- Sliding rod of a small actuator, between the drive nut inside and the eye outside. Datum: its rear end.
- Nut: M8 x 0.75 stud, 6.2 mm long, acetal, shoulder at the datum.
- Eye: M8 x 0.75 stud, 10 mm long, nylon, shoulder at 158.6 mm; screwed home, and glue locks its thread.
- The eye must end upright to the nut's flat sides and stay so; the nut's joint may be turned back by up to half a turn for this.
- Front guide: a plastic bore of 9.1 mm; the rod slides in it over 150 mm.
- Inside: a turning screw with a 5.4 mm head passes almost the whole length.
- Load: 150 N push and pull, 360 N if the motor stalls. No side load.
- Light weight matters. Spray, -10 to 50 °C.
- 50,000 a year.

The guide asks for 9 mm outside, and the screw's head needs more than 5.4 mm inside. A bore of 7.2 mm clears the head by 0.9 mm all round and is also the tapping size for M8 x 0.75. So an extruded 6063 tube needs only sawing to 158.6 mm, facing, counterboring and tapping. Anodising gives it a hard sliding surface.

Both ends are alike, with a mouth of 8.1 x 0.75 mm and thread behind it to a depth of 11.5 mm. That takes the longer stud, and the blank cannot be fitted the wrong way round.

The mouth leaves 0.45 mm of wall. In a push the eye's shoulder bears on it: π/4 x (9² - 8.1²) = 12.1 mm², which sees 30 MPa at 360 N, low for this alloy.

Two dimples, 0.6 mm deep and 2.8 mm from the rear end, press the wall into the nut's stud. They lock it at whatever angle sets the eye upright, which a shoulder alone could not do.

The model, in build123d:

```python
"""Rod."""

from build123d import *

PIN_CENTRES = 205
PIN_EDGE = 4.5  # pin hole to the tip of its eye
OVERRUN = 0.7  # end of the stroke to hard stop
REAR_PIN_X = -4.5
GEARBOX_X = 26.2
MOTOR_PLAY = 0.1
MOTOR_BOSS_L = 0.8
BEARING_W = 4
COUPLING_COLLAR_L = 0.8
COUPLING_X = GEARBOX_X + MOTOR_BOSS_L + MOTOR_PLAY
BEARING_X = COUPLING_X + COUPLING_COLLAR_L
SEAT_PLAY = 0.2
FRONT_RIB = 1.2
SEAT_X = BEARING_X - SEAT_PLAY / 2, BEARING_X + BEARING_W + SEAT_PLAY / 2
STOP_X = SEAT_X[1] + FRONT_RIB
EYE_L = 9.3  # closed, the eye alone stands out of the cap
CAP_FACE_X = REAR_PIN_X + PIN_CENTRES + PIN_EDGE - EYE_L
NUT_X = STOP_X + OVERRUN
NUT_L = 3.2
ROD_D = 9
ROD_BORE = 7.2
STUD_D = 8
ROD_THREAD_L = 11.5
MOUTH_D, MOUTH_L = 8.1, 0.75
DIMPLE_R, DIMPLE_DEPTH, DIMPLE_AT = 1.5, 0.6, 2.8  # two dimples lock the rod on the nut with the eye upright
ROD_X = NUT_X + NUT_L
ROD_L = CAP_FACE_X - ROD_X


def round_bar(x0, x1, d):
    """A cylinder along x."""
    with BuildPart() as bar:
        with BuildSketch(Plane.YZ.offset(x0)):
            Circle(d / 2)
        extrude(amount=x1 - x0)
    return bar.part


def dimples(x, wall=0):
    """The two ball punches at the end of their stroke, or the rod's wall that they have pushed in."""
    with BuildPart() as balls:
        with Locations(*[(x, side * (ROD_D / 2 + DIMPLE_R - DIMPLE_DEPTH), 0) for side in (1, -1)]):
            Sphere(DIMPLE_R + wall)
    return balls.part


def rod_blank():
    """Both ends alike."""
    with BuildPart() as rod:
        with BuildSketch(Plane.YZ):
            Circle(ROD_D / 2)
            Circle(ROD_BORE / 2, mode=Mode.SUBTRACT)
        extrude(amount=ROD_L)
        for x in (0, ROD_L - ROD_THREAD_L):
            add(round_bar(x, x + ROD_THREAD_L, STUD_D), mode=Mode.SUBTRACT)
        for x in (0, ROD_L - MOUTH_L):
            add(round_bar(x, x + MOUTH_L, MOUTH_D), mode=Mode.SUBTRACT)
    return rod.part


with BuildPart() as rod:
    add(dimples(DIMPLE_AT, (ROD_D - STUD_D) / 2))
    add(round_bar(0, ROD_THREAD_L, STUD_D), mode=Mode.INTERSECT)
    add(rod_blank())
    add(dimples(DIMPLE_AT), mode=Mode.SUBTRACT)

result = rod.part
```
